A servo motor's angle encoder needs a dust-tight cover at the rear. Heights are from the cover's rim, which lies on a thin gasket; x points to the cable side.

- Centres on a 68.6 mm round pilot that enters the rim by 1.6 mm.
- M3 threads in the bracket below: (−22.5, 35.5) and its quarter turns.
- Clear the 7 mm heads of other screws, 3.6 high, at (22.5, 35.5) and its quarter turns; these may stay outside the seal.
- Clear a 45.4 mm round shield, 25.2 high, with a 63 mm foot, and leave 5 mm above it for folded wires.
- Cable side: a 21 × 24 mm outlet block centred at height 22.4, with M2.5 screws at height 26.1, 7.5 either side. A plug of 7.5 × 3 mm section must pass under the block.
- Keep the corners open for a long key to mounting screws on a 90 mm circle.
- Height limit 45 mm. 20,000 a year.

A deep cup with ribs, notches and long screw holes, at 20,000 a year, suits die casting in A380. Only the rim is faced, the ribs bored at the rim, and the holes drilled or tapped.

The cover is 34 mm high with a 2.5 mm roof, which leaves 31.5 mm inside: 6.3 mm over the shield for the wires. The outside has 0.6° of draft and the inside 1.6°, so it leaves the die.

Inside it is a 72.4 mm round with bays on three sides. The cable side has no bay, so about 5 mm of metal remains there for the M2.5 threads. A 9.5 mm hole passes the plug, whose diagonal is 8.1 mm. Four inner ribs centre the cover on the pilot with 0.1 mm of play. Left as cast, they can't hold that: die casting scatters a 69 mm size by ±0.1 mm at best and about ±0.3 mm as a rule, so some covers would bind on the pilot and not close on the gasket. So the ribs are cast to reach in to a radius of 34.0 mm, and are bored to 68.7 mm across, 2 mm deep, in the set-up that faces the rim. That takes 0.35 mm a side, and still 0.2 mm from a casting that is 0.3 mm wide.

Notches 4.4 mm deep clear the neighbouring screw heads and open outward, outside the seal. The cover's own screw heads sit in recesses 2 mm deep. The corners follow 14 mm channels for the key.

The part in CadQuery (millimetres):

```python
"""Encoder cover."""

from math import cos, radians, sin, tan
import cadquery as cq

SQUARE = 80
FLANGE_T = 9
FRAME_L, BRACKET_T, COVER_L = 77, 4.5, 34
CHANNEL, CHANNEL_R = 14, 7  # the corners are cut back for the heads of the mounting bolts
RIB_SCREW = (22.5, 35.5)  # a screw stands in each of the eight ribs
HEAD_ROOM = 4.2
REAR_NOTCH_DEPTH = 4.4
RECESS_R, RECESS_DEPTH = 3.4, 2
CAST_STOCK = 0.5
COVER_DRAFT, COVER_EDGE = 0.6, 1.5
COVER_IN_R, COVER_WALL, COVER_BAY, COVER_RIB_IN, COVER_IN_DRAFT = 36.2, 2.5, 34, 34, 1.6
COVER_SEAT_D, COVER_SEAT_DEPTH = 68.7, 2  # bored in the ribs, for the bracket's pilot
COVER_GASKET_T = 0.5
SQUEEZE = 0.2
FRAME_Z = FLANGE_T
BRACKET_Z = FRAME_Z + FRAME_L
COVER_GASKET_Z = BRACKET_Z + BRACKET_T
COVER_Z = COVER_GASKET_Z + COVER_GASKET_T * (1 - SQUEEZE)
SIGNAL_STATION = 113.3
SIGNAL_SCREW_X, SIGNAL_SCREW_Y, SIGNAL_SCREW_D = 3.7, 7.5, 2.5
SIGNAL_HOLE, SIGNAL_HOLE_X = 9.5, -1.8
CLEARANCE = {2.5: 2.9, 3: 3.4, 4: 4.5}


def quartered(x, y):
    """A point and its three copies, each a quarter turn on."""
    return [(x, y), (-y, x), (-x, -y), (y, -x)]


COVER_SCREWS = quartered(-RIB_SCREW[0], RIB_SCREW[1])


def housing_outline(edge):
    """The square with four corner channels that frame, bracket, gasket and cover share."""
    half = SQUARE / 2
    return (
        cq.Sketch()
        .rect(SQUARE, SQUARE)
        .push(quartered(half, half))
        .rect(2 * CHANNEL, 2 * CHANNEL, mode="s")
        .reset()
        .vertices("not (>X or <X or >Y or <Y)")
        .fillet(CHANNEL_R)
        .reset()
        .vertices(">X or <X or >Y or <Y")
        .fillet(edge)
        .reset()
    )


def rib_notches(radius, hand):
    """Four corners cut out of the ribs, round the frame screws (hand 1) or the cover screws (hand -1)."""
    side = 20
    return (
        cq.Sketch()
        .push(quartered(hand * (RIB_SCREW[0] - radius + side / 2), RIB_SCREW[1] - radius + side / 2))
        .rect(side, side)
        .reset()
        .vertices()
        .fillet(radius)
        .reset()
    )


def cover_side():
    """The middle of the cover's drafted side at its rim: x runs rearward, z outward."""
    lean = radians(COVER_DRAFT)
    return cq.Plane(
        origin=(SQUARE / 2 - CAST_STOCK * tan(lean), 0, 0),
        xDir=(-sin(lean), 0, cos(lean)),
        normal=(cos(lean), 0, sin(lean)),
    )


def cover_envelope():
    """The cover's outside, solid."""
    recesses = (
        cq.Workplane("XY", origin=(0, 0, COVER_L - RECESS_DEPTH))
        .placeSketch(rib_notches(RECESS_R, -1))
        .extrude(RECESS_DEPTH + 1, taper=-3)
    )
    return (
        cq.Workplane("XY", origin=(0, 0, -CAST_STOCK))
        .placeSketch(housing_outline(1.8))
        .extrude(COVER_L + CAST_STOCK, taper=COVER_DRAFT)
        .faces(">Z")
        .edges()
        .fillet(COVER_EDGE - 0.3)
        .cut(recesses)
    )


def cover_plan(inset):
    # The cover's inside: a round with three bays, and four ribs that centre it on the bracket
    reach = SQUARE / 2 - COVER_WALL - inset
    width = COVER_BAY - 2 * inset
    return (
        cq.Sketch()
        .circle(COVER_IN_R - inset)
        .rect(width, 2 * reach)
        .push([(-reach / 2, 0)])
        .rect(reach, width)
        .reset()
        .clean()
        .parray(COVER_RIB_IN + 4, 45, 360, 4)
        .circle(4 + inset, mode="s")
        .reset()
        .clean()
        .vertices(-cq.selectors.BoxSelector((-SQUARE, -1, -1), (SQUARE, 1, 1)))
        .fillet(2)
        .reset()
    )


def cover_room():
    depth = COVER_L - COVER_WALL
    return (
        cq.Workplane("XY")
        .placeSketch(
            cover_plan(0).moved(cq.Location((0, 0, -CAST_STOCK))),
            cover_plan(depth * tan(radians(COVER_IN_DRAFT))).moved(cq.Location((0, 0, depth))),
        )
        .loft(ruled=True)
        .faces(">Z")
        .edges()
        .fillet(1)
    )


def cover_screw_core():
    """The tapered pin that cores a cover screw's hole; the drill opens its narrow end."""
    top = COVER_L - RECESS_DEPTH
    return (
        cq.Workplane("XZ")
        .polyline([(0, -CAST_STOCK), (2.4, -CAST_STOCK), (1.55, top), (0, top)])
        .close()
        .revolve(360, (0, 0), (0, 1))
    )


def encoder_cover_casting():
    rear_notches = (
        cq.Workplane("XY", origin=(0, 0, REAR_NOTCH_DEPTH))
        .placeSketch(rib_notches(HEAD_ROOM, 1))
        .extrude(-REAR_NOTCH_DEPTH - 1, taper=-2)
    )
    casting = cover_envelope().cut(cover_room()).cut(rear_notches)
    rib_core = cq.Workplane(obj=cq.Solid.makeCone(2.7, 1.9, COVER_L - REAR_NOTCH_DEPTH - COVER_WALL - 1))
    for x, y in quartered(RIB_SCREW[0] - 1, RIB_SCREW[1] - 0.7):
        casting = casting.cut(rib_core.translate((x, y, REAR_NOTCH_DEPTH)))  # the ribs are cored
    screw_core = cover_screw_core()
    for x, y in COVER_SCREWS:
        casting = casting.cut(screw_core.translate((x, y, 0)))
    return casting


rim_stock = cq.Workplane("XY").rect(2 * SQUARE, 2 * SQUARE).extrude(-2 * CAST_STOCK)
seat = cq.Workplane("XY").circle(COVER_SEAT_D / 2).extrude(COVER_SEAT_DEPTH)
screw_holes = cq.Workplane("XY").pushPoints(COVER_SCREWS).circle(CLEARANCE[3] / 2).extrude(COVER_L)
signal_holes = (
    cq.Workplane(cover_side())
    .center(SIGNAL_STATION - COVER_Z, 0)
    .pushPoints([(SIGNAL_HOLE_X, 0)])
    .circle(SIGNAL_HOLE / 2)
    .pushPoints([(SIGNAL_SCREW_X, SIGNAL_SCREW_Y), (SIGNAL_SCREW_X, -SIGNAL_SCREW_Y)])
    .circle(SIGNAL_SCREW_D / 2)
    .extrude(8, both=True)
)

result = encoder_cover_casting().cut(rim_stock).cut(seat).cut(screw_holes).cut(signal_holes)
```
